A robot's wrist extends as a 70 mm square tube sliding out of an 84 mm square sleeve with 5 mm walls, and a flat rubber wiper, 86 mm square and 2 mm thick, keeps rain and grit out at the sleeve's mouth. This part must press the wiper evenly against the sleeve's end without ever touching the sliding tube, using the eight M3 threads in the ends of the walls: 39.5 mm from the axis, two on each side, 15 mm either way of its middle. A hundred are needed each year, for outdoor use.

Rubber held only by screw heads would lift between them, so the frame is a closed ring that covers the wiper's full 86 mm outline. Its opening is 72 mm square, 1 mm clear of the tube on every side; the rubber alone touches what slides.

That leaves a band 7 mm wide with the screw line exactly in its middle, and 1.8 mm of metal on either side of each 3.4 mm hole.

Stainless steel 304 can stay bare in the wet and is stiff enough at 1.5 mm to bridge the 30 mm between the two screws of a side while adding little length. Round each corner the screws stand 49 mm apart along their line, and there the frame presses more lightly; see on the first one that the rubber lies shut at all four corners. The ring is flat, so the laser cuts outline, opening and holes in one go, and tumbling takes the burr off the edges near the rubber.

The model, in FreeCAD:

```python
"""Wiper frame."""

import FreeCAD as App
import Part
from FreeCAD import Vector

CLEAR = {3: 3.4, 4: 4.5, 5: 5.5, 6: 6.6, 8: 9, 10: 11, 12: 13}  # ISO 273
SLEEVE_W = 84
SLEEVE_WALL = 5
WIPER_W = 86
WIPER_FRAME_T = 1.5
WIPER_SCREW_AT = 15
SLIDE_W = 70
SLIDE_WALL = 3


def both(half):
    return -half, half


def rounded_plate(width, radius, height):
    """A square plate centred on the origin, with its upright edges rounded."""
    plate = Part.makeBox(width, width, height, Vector(-width / 2, -width / 2, 0))
    upright = [e for e in plate.Edges if e.BoundBox.ZLength > height / 2]
    return plate.makeFillet(radius, upright)


def wiper_screws(z):
    """In the ends of the sleeve's walls."""
    wall, along = both((SLEEVE_W - SLEEVE_WALL) / 2), both(WIPER_SCREW_AT)
    return [Vector(x, y, z) for x in wall for y in along] + [Vector(x, y, z) for x in along for y in wall]


gap = 1
thick = WIPER_FRAME_T

piece = rounded_plate(WIPER_W, SLEEVE_WALL + 1, thick)
piece = piece.cut(rounded_plate(SLIDE_W + 2 * gap, SLIDE_WALL + gap, thick))
piece = piece.cut([Part.makeCylinder(CLEAR[3] / 2, thick, point) for point in wiper_screws(0)])

result = piece
Part.show(result)
```
